When an articulated roller is lifted, a steel bar pinned across its joint keeps the halves straight. We need the bar's anchor on the rear half. The same item, mounted 196 higher, holds the bar's free end when it is stowed upright.

Measured in plan from the joint, X back along the machine and Y sideways: the 12 mm pin lies across the machine at X 118. The bar is 32 wide and 9.5 thick, and its inner face is at Y 262. The anchor sits inside that face, on a steel wall through (42, 100) and (176, 300). At full steering the other half swings in as far as X 95.

The engine is stopped while the bar is in. A half swinging on the crane then pulls on the pin with 1.5 kN along X. It lives outdoors in mud. 800 a year.

A flat lug does it: S235, 9.5 thick, laser-cut, then mitred on the mill and welded to the wall.

The wall runs at 56° to the lug, so the welded end is cut 34° off square. It lies 32.5 from the pin on the bar's side and 26.2 on the inner side, and the lug meets the wall without a gap to fill.

The free end is a half circle of radius 16 round a 12.5 hole. That matches the bar's 32 width and ends at X 102, clear of the other half.

The bar lies beside the lug, so the pull acts 9.5 off its middle. At the hole, 19.5 mm of width remain: 1.5 kN × 9.5 mm bends it with about 48 MPa, and the pull adds 8. S235 has ample margin. One shape serves both heights.

The model, in CadQuery:

```python
"""Rear lock lug.

The origin lies on the pin's axis, in the face against the bar. X runs back to the steel wall, here the bulkhead's cheek, and Z toward the machine's middle.
"""

import cadquery as cq

T10 = 9.53
BODY_Y = 300
FACE_X = 42
BEND_X = {"front": 145, "rear": 176}
FLAT_Y = {"front": 197, "rear": 100}
LOCK_Y = 262
LOCK_X = 118
LOCK_L = 196
LOCK_LUG_W = 32


def cheek_x(half, y):
    """Where the bulkhead's slanted cheek stands at y."""
    return FACE_X + (y - FLAT_Y[half]) * (BEND_X[half] - FACE_X) / (BODY_Y - FLAT_Y[half])


LOCK_PIN_X = {"rear": LOCK_X, "front": LOCK_L - LOCK_X}
LOCK_LUG_Y = {"rear": LOCK_Y - T10, "front": LOCK_Y + T10 + 1}  # inner face


def lock_lug_root(half, z):
    """The lug's length from the pin to the mitre on the bulkhead's cheek, at height z."""
    return cheek_x(half, LOCK_LUG_Y[half] + T10 - z) - LOCK_PIN_X[half]


half = "rear"

mitred = (
    cq.Workplane("XZ")
    .polyline([(0, 0), (lock_lug_root(half, 0), 0), (lock_lug_root(half, T10), T10), (0, T10)])
    .close()
    .extrude(LOCK_LUG_W / 2, both=True)
)

lug = (
    cq.Workplane("XY")
    .circle(LOCK_LUG_W / 2)
    .extrude(T10)
    .union(mitred)
    .cut(cq.Workplane("XY").circle(12.5 / 2).extrude(T10))
)

result = lug
```
